A spur pinion hangs on a motor shaft that points down, and this piece, under the head of an M6 socket screw with a locking patch on its thread, keeps it from sliding off. The pinion's end face has a 19 mm bore with a keyway, 6 mm wide, whose floor lies 12.3 mm from the axis; its tooth roots begin at 19.5 mm. The shaft ends 0.5 mm inside that face. A turning reducer lies 10.5 mm below the face, and the screw's head is 6 mm high. Spur teeth give no thrust, so only weight and vibration pull on it. It runs in grease. 400 a year.

A plain disc is enough. At 30 mm across it covers the keyway's corners, 12.7 mm from the axis, with 2.3 mm to spare and stays inside the tooth roots. The height decides the thickness: of the 10.5 mm, the head takes 6, and a 3 mm disc leaves 1.5 mm to the turning reducer.

Between the screw's head and the edge of the bore the disc bridges 4.5 mm. The screw is therefore tightened only enough to hold the pinion, well short of its full preload, or the disc would dish. So little preload doesn't lock it against vibration; the patch on its thread does. The hole is 6.6 mm.

Mild steel S235 does for this load. The disc is laser-cut, tumbled to take off the burr that would keep it from lying flat, and zinc plated.

CAD program (CadQuery, mm):

```python
"""Pinion washer."""

import cadquery as cq

CLEAR = {3: 3.4, 4: 4.5, 5: 5.5, 6: 6.6, 8: 9, 10: 11, 12: 13.5}

result = cq.Workplane("XY").circle(30 / 2).circle(CLEAR[6] / 2).extrude(3)
```
